- Keeps live solder joints and parts of a drive's power board from reaching its earthed heat sink.
- Datum: lower front corner of the heat sink's milled seat; y back, z up.
- Seat: flat aluminium, 60 mm deep and 132 mm high, with 8 mm corners behind. At y = 0 the plate ends in a free edge.
- Power module: 34 × 85 mm, centred at y = 25, z = 56. It must lie directly on the metal, in thermal paste. Two M4 screws, 77 mm apart, hold it through 4.5 mm holes. Its live leads leave both long sides 3.4 mm off the metal, then turn toward the board.
- The board's face stands 10 mm off the plate. Its link carries 540 V, and about 750 V when the motor brakes.
- The drive stops when the heat sink reaches 85 °C.
- Must stay in place upright, in the fan's draught, before and after the board is fitted. 6,000 a year.

Ten millimetres of air would insulate by itself, and so would the 3.4 mm under the module's leads, which hold about 4 kV; the sheet is there for a bent lead or a loose strand, which has only those 3.4 mm to go. A thin film is enough, and it must not burn or soften at 85 °C. Polycarbonate V0 does both.

It is 0.5 mm thick: stiff enough to be laid down flat, and good for several kilovolts against the link's 750 V. The film is self-adhesive, so it needs no holes for screws, and a steel-rule die cuts it.

The outline is 60 × 130 mm with 8 mm corners. It stays 1 mm inside the seat above, below and behind, so it never rides up on the unmilled casting. In front it stands about 1 mm over the plate's edge, where a lead could otherwise touch bare metal.

The window is 35 × 86 mm, 0.5 mm clear of the module all round. That is too little for laying the sheet by eye: the module has 0.25 mm of play on its screws, and the die may be 0.2 mm out. So the sheet is laid round a block that fills the window and is pinned in the module's two screw holes. The two errors then add up to 0.45 mm, and the module lies on metal.

CAD program (CadQuery, mm):

```python
"""Insulating sheet. The brief's datum lies at x = 112, y = 24: x runs back and y up. The face at z = 0.5 sticks to the plate."""

import cadquery as cq

PLATE_Y = 112
MODULE_AT = (137, 80)
MODULE = (34, 85, 5.7)

SEAT_Y, SEAT_Z = (PLATE_Y - 2, 172), (24, 156)  # the milled seat, counted from 2 in front of the plate's edge

window = (
    cq.Workplane("XY")
    .center(*MODULE_AT)
    .rect(MODULE[0] + 1, MODULE[1] + 1)
    .extrude(0.5)
    .edges("|Z")
    .fillet(1)
)

sheet = (
    cq.Workplane("XY")
    .center(sum(SEAT_Y) / 2, sum(SEAT_Z) / 2)
    .rect(SEAT_Y[1] - SEAT_Y[0] - 2, SEAT_Z[1] - SEAT_Z[0] - 2)
    .extrude(0.5)
    .edges("|Z")
    .fillet(8)
    .cut(window)
)

result = sheet
```
